Job: keep a motor's rear bearing in its seat. The shaft pushes its outer ring out with up to 178 N.

Measured from the end shield's face, rearwards, round the shaft axis (mm):

- The bearing's outer ring stands 0.2 proud of the face. Its flat end runs from 25 to 29.2 across; everything inside turns or is a seal. A pressing sleeve 16 across must still pass.
- M2.5 threads in the shield at radius 17.6, at 30°, 150° and 270°.
- An encoder carrier surrounds the place, 40.8 inside. Its three posts, 5.2 across, stand on the face at radius 18.6, at 90°, 210° and 330°. Two more bosses hang over the space from 1.6 upwards.

Dry and clean inside, about 100 °C. 100,000 a year.

A flat plate does this, blanked from 1.2 mm galvanised strip; nothing in the job needs a formed shape.

Because the ring stands proud, the plate meets it before the shield's face, and the three screws clamp it. The 25.5 mm hole keeps off the seal and covers 1.85 mm of the ring's flat end. With the plate's back at 1.4 mm, it stays 0.2 mm under the carrier's bosses.

The outside is 40.4 mm, 0.2 mm clear of the carrier all round. Three notches, 5.8 mm across, let the posts through and leave 2.9 mm of plate to the hole.

Each screw takes 59 N of the push, about 3 mm outside the ring's edge. If only a 10 mm strip bends there, less the 2.9 mm screw hole, that is 178 N mm on 1.7 mm³, or 104 MPa, which mild strip stands.

The screws bend the plate harder than the push does. Tightened to 0.3 N m, each pulls with about 600 N, so the plate yields a little and dishes until its rim rests on the shield's face, 0.2 mm down. At a yield point of about 200 MPa the strip still presses on the ring with 114 N at each screw, nearly twice the push, so the ring stays clamped.

The part in build123d (millimetres):

```python
"""Bearing retainer. z = 0 is its side on the bearing's ring, 0.2 mm off the shield's face; either side may go there."""

from math import cos, radians, sin
from build123d import *

M25_CLEAR = 2.9
RETAINER_PCR, RETAINER_D, RETAINER_HOLE, RETAINER_T, RETAINER_NOTCH = 17.6, 40.4, 25.5, 1.2, 5.8
POST_PCR = 18.6


def polar(r, degrees):
    return r * cos(radians(degrees)), r * sin(radians(degrees))


def spaced(r, count, start=0):
    return [polar(r, start + 360 * i / count) for i in range(count)]


RETAINER_SCREWS = spaced(RETAINER_PCR, 3, 30)
BOARD_SCREWS = spaced(POST_PCR, 3, 90)

with BuildPart() as retainer:
    with BuildSketch() as outline:
        Circle(RETAINER_D / 2)
        with Locations(*BOARD_SCREWS):
            Circle(RETAINER_NOTCH / 2, mode=Mode.SUBTRACT)
        fillet([v for v in outline.vertices() if min((Vector(v) - Vector(p)).length for p in BOARD_SCREWS) < RETAINER_NOTCH / 2 + 0.1
                and Vector(v).length > RETAINER_D / 2 - 0.1], 0.6)
        Circle(RETAINER_HOLE / 2, mode=Mode.SUBTRACT)
        with Locations(*RETAINER_SCREWS):
            Circle(M25_CLEAR / 2, mode=Mode.SUBTRACT)
    extrude(amount=RETAINER_T)

result = retainer.part
```
